At each end of a gantry's track, two of these hold the rubber-like pads that finally stop the carriage, after a shock absorber has taken its speed. Each stands on the beam's top flange, over two M12 threads 42 mm apart across the beam, in the 55 mm between the rail's end and the beam's end. It holds a pad 50 mm wide, 32 mm high and 30 mm thick by an M10 stud 15 mm long; the pad faces the carriage, its centre 81 mm above the flange, and overhangs a rail whose top is at 62 mm. The carriage plate's edge meets the pad from 80 mm above the flange upward, and the drive may still push with 2 kN on each pad. We need 96 a year.

The pad has to sit high, because its lower edge at 65 mm clears the rail by only 3 mm. That makes the part a short post: S235 flat bar, 30 × 70 mm, sawn to 97 mm so that its top is level with the pad's, then painted.

Two M12 screws go down through its full height. Their heads sink into 20 mm counterbores 12 mm deep, so nothing stands above the block. The M10 thread is 18 mm deep, enough for the 15 mm stud, and lies between the two screw holes.

The plate meets the pad between 80 and 97 mm, so a push of 2 kN at 88.5 mm gives 177 N·m at the foot. Less the two 13.5 mm holes, the section there is 43 × 30 mm, or 6,450 mm³, which makes 27 MPa.

The model, in CadQuery:

```python
"""Stop block."""

import math
import cadquery as cq

PITCH = {3: 0.5, 4: 0.7, 5: 0.8, 6: 1, 8: 1.25, 10: 1.5, 12: 1.75, 16: 2, 20: 2.5, 36: 4}
CLEARANCE = {3: 3.4, 4: 4.5, 5: 5.5, 6: 6.6, 8: 9, 10: 11, 12: 13.5, 16: 17.5, 20: 22}

STOP_BLOCK = (30, 70, 97)
END_PAD_Z = 81
STOP_HOLES = [(0, -21), (0, 21)]
STOP_SEAT = 85

size = STOP_BLOCK

# pad stud: thread diameter and depth
stud, depth = 10, 18
r = (stud - PITCH[stud]) / 2
# How deep the full diameter of the drill goes.
hole_depth = depth + math.ceil(2 * PITCH[stud])

pad_stud = (
    cq.Workplane("XY", origin=(-size[0] / 2, 0, END_PAD_Z))
    .polyline([
        (0, 0),
        (0, stud / 2),
        (depth, stud / 2),
        (depth, r),
        (hole_depth, r),
        (hole_depth + r * math.tan(math.radians(31)), 0),
    ])
    .close()
    .revolve(360, (0, 0, 0), (1, 0, 0))
)

result = (
    cq.Workplane("XY")
    .box(*size, centered=(True, True, False))
    # screw holes and counterbores
    .faces(">Z")
    .workplane(origin=(0, 0, size[2]))
    .pushPoints(STOP_HOLES)
    .cboreHole(CLEARANCE[12], 20, size[2] - STOP_SEAT)
    .cut(pad_stud)
)
```
